This bracket carries the toy robot's right arm drive on the shaft of the servo below. Datum: shoulder point; x to the robot's left (the arm is toward -x), y back, z up.

Below: an upright shaft on x 0, y 0, ending at z -14.4, with a 20-tooth spline, 4.8 mm over the teeth and 4.3 mm at their roots, and a pilot for a 2 mm screw. The servo's case ends at z -18.0. Four pads round the shaft, within a 20.1 mm circle, end at z -16.2.

Above: the arm drive's holder has a channel underneath, between flanges at x -5.2 and 10.1, from z -8 down to -13.5. A web crosses it from y -5.5 to -3.9, down to z -12.9. A 4.4 mm square boss for a 2 mm screw along y, at x 5.7, z -10.6, faces back at y 3.4.

The servo stalls at 0.18 N m; the loaded arm tilts the bracket with 0.06 N m, and knocks add more. 50,000 a year.

The spline carries the whole swing torque, so the socket is moulded straight into the bracket. Over 3.2 mm of grip, 0.18 N m at 2.3 mm radius is 78 N on 20 teeth, about 5 MPa. Acetal takes that, and slides well on the pads.

A 20.4 mm disc lies 0.15 mm above the four pads. When the arm is knocked, the disc lands on them and spares the shaft. The centre screw clamps a 3 mm wall above the shaft's end, with its head sunk in a 4.2 mm bore.

A plate 21 mm long fits between the holder's flanges with 0.1 mm at each side. From it rise a block that fills the channel behind the web, and a 1.9 mm lug that stands against the boss's rear face and takes the screw. Buttresses on both sides of the screw's head stiffen the lug.

It is injection moulded; the core forms the spline socket, and one slide the lug's hole.

The model, in build123d:

```python
"""Swing bracket right."""

import math
from functools import cache
from statistics import fmean
from build123d import *

FLOW = math.inf  # a rounding that takes all of both its edges


def oblong(x0, x1, y0, y1, r=0):
    return [(x0, y0, r), (x1, y0, r), (x1, y1, r), (x0, y1, r)]


DRAFT = 0.8
SLIGHT = 0.6
SMALL_BOSS = 4.4
SMALL_CLEAR = 2.3
SPLINE_D, SPLINE_ROOT, SPLINE_TEETH, SPLINE_TOP, SPLINE_GRIP, SPLINE_BOSS, SPLINE_CLAMP = 4.8, 4.3, 20, 29.8, 3.2, 7.6, 3  # the last is the wall under the screw
SWING_SERVO_Z, LIFT_SERVO_Z = -44.2, -18.4  # their undersides, from the shoulder point
HOLDER_CORE = 8
HOLDER_LOW = 6.7
HOLDER_HIGH = 25.2
HOLDER_FLANGE = 1.6
HOLDER_SPLIT = 4.7
HOLDER_WEB = 12.9
HOLDER_SCREW = (10.6, 12.7)
HOLDER_SEAT = -3.4
LUG = 2
PAD_D = 20.1
PAD_TOP = 28
THRUST_GAP = 0.15


def inward(outline):
    """The inward normals of the edges before and after each corner."""
    normals = [Vector(a[1] - b[1], b[0] - a[0]).normalized() for a, b in zip(outline, outline[1:] + outline[:1])]
    return list(zip(normals[-1:] + normals[:-1], normals))


def inset(outline, by):
    """The outline drawn in by one distance, or by a pair of them at each corner."""
    out = []
    for k, ((x, y, r), (m, n)) in enumerate(zip(outline, inward(outline))):
        a, b = by[k] if isinstance(by, list) else (by, by)
        sine, cosine = m.cross(n).Z, m.dot(n)
        move = (m + n) * ((a + b) / 2 / (1 + cosine)) + (m - n) * ((a - b) / 2 / max(1 - cosine, 0.4))
        out.append((x + move.X, y + move.Y, r and max(r - min(a, b) * sine / (1 + cosine), min(r, 0.3))))
    return out


def spans(points, radii, lengths):
    """Straights (two points) and curves (three) along a polygon; it is closed if it has as many lengths as points. The last rounding may run into a point of radius None."""
    count, cuts, out = len(points), [], []
    for k, length in enumerate(lengths):
        p, q, r, s = points[k], points[(k + 1) % count], radii[k], radii[(k + 1) % count]
        r, s = (FLOW, 0) if s is None else (r, s)
        a, b = min(r / length, 0.45), min(s / length, 0.45)
        a, b = (0.5, 0.5) if r == s == FLOW else (1 - b, b) if r == FLOW else (a, 1 - a) if s == FLOW else (a, b)
        cuts.append((p + (q - p) * a, q + (p - q) * b, FLOW not in (r, s)))
    for k, (start, end, straight) in enumerate(cuts):
        out += [[cuts[k - 1][1], points[k], start]] * bool(radii[k]) + [[start, end]] * straight
    return out


def ring(z, outline):
    points = [Vector(x, y, z) for x, y, _ in outline]
    return spans(points, [r for *_, r in outline], [(q - p).length for p, q in zip(points, points[1:] + points[:1])])


def rim(curves):
    return Wire([Edge.make_bezier(*c) if len(c) > 2 else Edge.make_line(*c) for c in curves])


def slopes(a, b):
    """How far each edge leans in from station a to station b, at each corner, in radians."""
    return [[math.atan2(n.dot(Vector(q[0] - p[0], q[1] - p[1])), abs(b[0] - a[0])) for n in pair] for p, q, pair in zip(a[1], b[1], inward(a[1]))]


def hollowed(stations, wall):
    """The stations of the surface that lies one wall inside. It runs past the first station, which is the open side."""
    way, out = math.copysign(1, stations[-1][0] - stations[0][0]), []
    leans = [slopes(a, b) for a, b in zip(stations, stations[1:])]
    for k, (z, outline, r) in enumerate(stations):
        before, after = leans[max(k - 1, 0)], leans[min(k, len(leans) - 1)]
        mean = [[((a + b) / 2, (b - a) / 2) for a, b in zip(p, q)] for p, q in zip(before, after)]
        rise = -abs(wall) / 2 if k == 0 else -wall if k == len(leans) else -wall * fmean(math.sin(a) / math.cos(d) for p in mean for a, d in p)
        full = (0.6 if r == FLOW else 1)
        by = [tuple((wall / math.cos(d * full) + rise * math.sin(a)) / math.cos(a) for a, d in p) for p in mean]
        out.append((z + way * rise, inset(outline, by), r and max(r - wall * 0.6, min(r, 0.4))))
    return out


def patch(net):
    if len(net) == len(net[0]) == 2:
        (a, b), (d, c) = net
        if abs((b - a).cross(d - a).normalized().dot(c - a)) < 1e-8:
            return Face(Wire.make_polygon([a, b, c, d]))
    return Face.make_bezier_surface([list(row) for row in net])


def body(stations, wall=0, lean=0, about=0):
    """A solid lofted through stations, from its parting outward; with wall, the room inside. lean tilts its far face about y = about."""
    z0, z1 = stations[0][0], stations[-1][0]
    stations = hollowed(stations, wall) if wall else stations
    z, outline, edge = stations[-1]
    levels = [(z, outline) for z, outline, _ in stations] + [(z, inset(outline, edge))] * bool(edge)
    rings = [[[p + Vector(0, 0, lean * (p.Y - about) * (p.Z - z0) / (z1 - z0)) for p in curve] for curve in ring(*level)] for level in levels]
    steps = [fmean((q[0] - p[0]).length for p, q in zip(a, b)) for a, b in zip(rings, rings[1:])]
    radii = [0, *(r for *_, r in stations[1:])] + [None] * bool(edge)
    faces = [Face(rim(rings[0])), Face(rim(rings[-1]))]
    for curves in zip(*rings):
        faces += [patch(net) for net in zip(*(spans(column, radii, steps) for column in zip(*curves)))]
    return Solid(Shell(faces))


def slab(outline, tip, root, draft=DRAFT):
    """A drafted prism: the outline at z = tip, wider toward z = root."""
    return body([(root, inset(outline, -abs(root - tip) * math.tan(math.radians(draft))), 0), (tip, outline, 0)])


def post(at, d, tip, root, draft=DRAFT):
    """A round boss or hole at (x, y): d across at z = tip, wider toward z = root."""
    base, height = Plane((*at, tip), z_dir=(0, 0, root - tip)), abs(root - tip)
    return Solid.make_cone(d / 2, d / 2 + height * math.tan(math.radians(draft)), height, base) if draft else Solid.make_cylinder(d / 2, height, base)


def pin(at, d, z0, z1):
    return post(at, d, z0, z1, 0)


def block(x0, x1, y0, y1, z0, z1):
    return Solid.make_box(abs(x1 - x0), abs(y1 - y0), abs(z1 - z0), Plane((min(x0, x1), min(y0, y1), min(z0, z1))))


ALONG_Y = Plane((0, 0, 0), x_dir=(0, 0, 1), z_dir=(0, 1, 0))


def spline(z0, z1, play=0):
    radii = [(SPLINE_ROOT if k % 2 else SPLINE_D) / 2 + play for k in range(2 * SPLINE_TEETH)]
    return Solid.extrude(Face(Wire.make_polygon([Vector(r, 0, z0).rotate(Axis.Z, 180 / SPLINE_TEETH * k) for k, r in enumerate(radii)])), (0, 0, z1 - z0))


def spline_socket(floor):
    """The toothed socket with its lead-in, and the screw's hole."""
    mouth = floor - SPLINE_GRIP
    return [spline(mouth - 0.1, floor, 0.02), post((0, 0), SPLINE_ROOT - 0.2, mouth + 0.5, mouth - 0.1, 45), pin((0, 0), SMALL_CLEAR, floor - 1, floor + SPLINE_CLAMP + 1)]


BRACKET_Z, BRACKET_LOW, BRACKET_HALF, DISC_D = SWING_SERVO_Z + SPLINE_TOP, SWING_SERVO_Z + PAD_TOP + THRUST_GAP, 10.5, PAD_D + 0.3
BRACKET_SCREW = (LIFT_SERVO_Z + HOLDER_SCREW[1], -HOLDER_SCREW[0])  # x and z


def bracket_hole():
    return ALONG_Y * pin(BRACKET_SCREW[::-1], SMALL_CLEAR, -HOLDER_SEAT - 0.5, 40)


@cache
def make_swing_bracket_left():
    """From the shoulder point: it sits on the swing servo's spline and carries the lift holder"""
    x0, x1 = LIFT_SERVO_Z + HOLDER_LOW + HOLDER_FLANGE + 0.1, LIFT_SERVO_Z + HOLDER_HIGH - HOLDER_FLANGE - 0.1
    with BuildPart() as part:
        add(block(x0, x1, -BRACKET_HALF, BRACKET_HALF, BRACKET_LOW, -HOLDER_WEB))
        add([post((0, 0), DISC_D, BRACKET_LOW, BRACKET_Z), post((0, 0), SPLINE_BOSS, BRACKET_Z - SPLINE_GRIP, BRACKET_LOW)])
        add(slab(oblong(x0 + 0.05, x1 - 0.05, -HOLDER_SEAT + 0.05, LUG - HOLDER_SEAT - 0.05), -HOLDER_CORE - 0.05, -HOLDER_WEB, 0.55))
        add(slab(oblong(BRACKET_SCREW[0] + SMALL_BOSS / 2 + 0.3, x1 - 0.1, 1 - HOLDER_SPLIT, 1 - HOLDER_SEAT), -HOLDER_CORE - 0.05, -HOLDER_WEB, SLIGHT))  # fills the holder's channel
        for start, end in ((x0 + 0.1, BRACKET_SCREW[0] - SMALL_BOSS / 2), (BRACKET_SCREW[0] + SMALL_BOSS / 2, BRACKET_SCREW[0] + SMALL_BOSS)):  # buttresses beside the screw's head
            add(slab(oblong(start, end, 1 - HOLDER_SEAT, BRACKET_HALF - 0.2), -HOLDER_CORE - 0.1, -HOLDER_WEB, SLIGHT))
        add([*spline_socket(BRACKET_Z), post((0, 0), 4.2, BRACKET_Z + SPLINE_CLAMP, 0), bracket_hole()], mode=Mode.SUBTRACT)
    return part.part


part = make_swing_bracket_left()
about = Plane.YZ

with BuildPart() as other:
    add(mirror(part, about, mode=Mode.PRIVATE))

result = other.part
```
